Cover a 12 V, 3 A converter on the open deck of a camera drone. Heights count from the mounting plate, positions from the board's centre. The board's top is at 8 mm; it measures 37 x 40.4 mm, waisted to 28 mm in the middle, with a notch 4 mm deep in its front edge, 12.8 mm wide at the bottom and 20.8 mm at the edge, and a cut-out round the connectors in its rear edge. Four M2 screws come up through it at 15.5 mm to each side and 17 mm fore and aft, with their tips at 13 mm, and must hold cover and board together. Two XT30 connectors, 10.2 x 5.2 mm, face aft 5.8 mm to either side, centred 9.5 mm up with their mouths 20.5 mm aft. Two lamps on the board, 1.6 mm to each side and 6.2 mm aft, must be visible from behind and above. The converter gives off 1.5 W. Air reaches it through slots in the tray beneath, whose posts carry the board and whose floor lies 1.5 mm above the plate. 500 a year.

Slanted peepholes and side vents would need slides in a mould, which 500 a year doesn't repay, so the cover is sintered in PA12.

It is a shell with 1.8 mm walls, 42 x 45 mm outside with its top 20 mm above the plate, waisted and notched like the board. That leaves nearly 10 mm above the board. Four posts come down from the roof onto the board's corners, each with a 3 mm hole, 6 mm deep, for a melted-in M2 thread. The screws thus clamp the board against the posts.

Windows in the rear wall clear the connectors by 0.2 mm all round. For the heat, three slots of 9 x 1.6 mm in the front wall and three in the right one give about 83 mm² of outlet, all above the board. Two 1.4 mm holes in the roof are each aimed at their lamp. Shallow grooves pattern the roof, and take only 0.5 mm of its 2.2 mm.

CAD program (FreeCAD, mm):

```python
"""Regulator case."""

import math
import FreeCAD as App
import Part
from FreeCAD import Vector

INSERT_D = 3
REG_H = 20
REG_FOOT = 1.5
REG_WALL = 1.8
REG_BEVEL = 1
REG_BLEND = 1.6
REG_PLAN, REG_NOTCH, REG_ROOF = [(18.5, 22.5), (21, 20), (21, 10), (16.5, 5.5)], [(5.5, 18.5), (9.5, 22.5)], [(15, REG_H), (21, 17)]
REG_SCREW = (15.5, 17)
REG_POST_D = 5.6
REG_BOARD_Z = 6.4
BOARD_T = 1.6
REG_RIBS, REG_RIB_PITCH, REG_GROOVE, REG_PEEP, REG_LED = 5, 3.2, (1, 0.5), (6.4, -16), (1.6, -6.2)
REG_OCTAGON, REG_RIB_END, REG_SLANTS = 6, 16.5, [[(10, y), (14, y + 5)] for y in (8.5, 13.5)]
REG_VENT, REG_VENT_ZS = (9, 1.6), (10, 13, 16)  # in the front and the right wall
XT30 = (10.2, 5.2)
XT30_X = 5.8
XT30_CUP = 3
XT30_Z = REG_BOARD_Z + BOARD_T + XT30_CUP / 2


def outline(points):
    """A face through points."""
    return Part.Face(Part.makePolygon(points + points[:1]))


def flip_x(points):
    return [(-x, y) for x, y in reversed(points)]


def flip_y(points):
    return [(x, -y) for x, y in reversed(points)]


def pair(x, y):
    return [(x, y), (-x, y)]


def four(x, y):
    return [(x, y), (-x, y), (-x, -y), (x, -y)]


def slot(a, b, width, depth):
    """A band with round ends from a to b, extruded along depth."""
    along = (b - a).normalize() * (width / 2)
    side = along.cross(depth).normalize() * (width / 2)
    edges = [
        Part.LineSegment(a + side, b + side).toShape(),
        Part.Arc(b + side, b + along, b - side).toShape(),
        Part.LineSegment(b - side, a - side).toShape(),
        Part.Arc(a - side, a - along, a + side).toShape(),
    ]
    return Part.Face(Part.Wire(edges)).extrude(depth)


def octagon(apothem):
    """An octagonal prism as deep as the grooves, with flats across x and y."""
    r = apothem / math.cos(math.pi / 8)
    angles = [math.radians(22.5 + 45 * i) for i in range(8)]
    points = [Vector(r * math.cos(a), r * math.sin(a), REG_H - REG_GROOVE[1]) for a in angles]
    return outline(points).extrude(Vector(0, 0, REG_GROOVE[1]))


def regulator_plan():
    right = REG_NOTCH + REG_PLAN + flip_y(REG_PLAN)
    return outline([Vector(x, y, 0) for x, y in right + flip_x(right)])


def regulator_roof(drop=0):
    right = [(x, z - drop) for x, z in REG_ROOF] + [(REG_ROOF[-1][0], 0)]
    face = outline([Vector(x, -end, z) for x, z in right + flip_x(right)])
    return face.extrude(Vector(0, 2 * end, 0))


end, board_top = REG_PLAN[0][1], REG_BOARD_Z + BOARD_T

room = regulator_plan().makeOffset2D(-REG_WALL, join=2).extrude(Vector(0, 0, REG_H))
room = room.common(regulator_roof(REG_WALL + 0.4))
room = room.cut([Part.makeCylinder(REG_POST_D / 2 + 0.4, REG_H, Vector(x, y, board_top)) for x, y in four(*REG_SCREW)])

case = regulator_plan().translated(Vector(0, 0, REG_FOOT)).extrude(Vector(0, 0, REG_H))
case = case.makeFillet(REG_BLEND, [e for e in case.Edges if e.BoundBox.ZLength > REG_H / 2])
case = case.common(regulator_roof()).removeSplitter()
# the rim of the roof, without its two ridges
rim = [e for e in case.Edges if e.BoundBox.ZMin > REG_FOOT + 1 and e.BoundBox.YLength < 2 * end - 1]
case = case.makeChamfer(REG_BEVEL, rim)
case = case.cut(room)

# grooves round an octagon
width, depth = REG_GROOVE
floor = REG_H - depth
grooves = [octagon(REG_OCTAGON).cut(octagon(REG_OCTAGON - width))]
start = REG_OCTAGON + width
for x in (-REG_RIB_PITCH, 0, REG_RIB_PITCH):
    for y in (start, -REG_RIB_END):
        grooves.append(Part.makeBox(width, REG_RIB_END - start, depth, Vector(x - width / 2, y, floor)))
x = REG_RIB_PITCH * (REG_RIBS - 1) / 2
rib = [(x, REG_RIB_END), (x, x), (x + REG_RIB_PITCH, x - REG_RIB_PITCH)]
for line in [rib + flip_y(rib)] + REG_SLANTS + [flip_y(slant) for slant in REG_SLANTS]:
    for points in (line, flip_x(line)):
        for a, b in zip(points, points[1:]):
            grooves.append(slot(Vector(*a, floor), Vector(*b, floor), width, Vector(0, 0, depth)))
case = case.cut(grooves[0].multiFuse(grooves[1:]).removeSplitter())

cuts = []
half, reach = (REG_VENT[0] - REG_VENT[1]) / 2, REG_WALL + 0.2
for z in REG_VENT_ZS:
    y = REG_NOTCH[0][1] - reach
    cuts.append(slot(Vector(-half, y, z), Vector(half, y, z), REG_VENT[1], Vector(0, 2 * reach, 0)))
    x = REG_PLAN[-1][0] - reach
    cuts.append(slot(Vector(x, -half, z), Vector(x, half, z), REG_VENT[1], Vector(2 * reach, 0, 0)))
for mouth, lamp in zip(pair(*REG_PEEP), pair(*REG_LED)):  # each hole looks at its lamp
    axis = (Vector(*mouth, REG_H) - Vector(*lamp, board_top)).normalize()
    cuts.append(Part.makeCylinder(0.7, 9, Vector(*mouth, REG_H) - axis * 4.5, axis))
for x, y in pair(XT30_X, -end):
    l, w, h = XT30[0] + 0.4, 3 * REG_WALL, XT30[1] + 0.4
    cuts.append(Part.makeBox(l, w, h, Vector(x - l / 2, y - w / 2, XT30_Z - h / 2)))
for x, y in four(*REG_SCREW):
    cuts.append(Part.makeCylinder(INSERT_D / 2, 6, Vector(x, y, board_top)))
case = case.cut(cuts).removeSplitter()

result = case
Part.show(result)
```
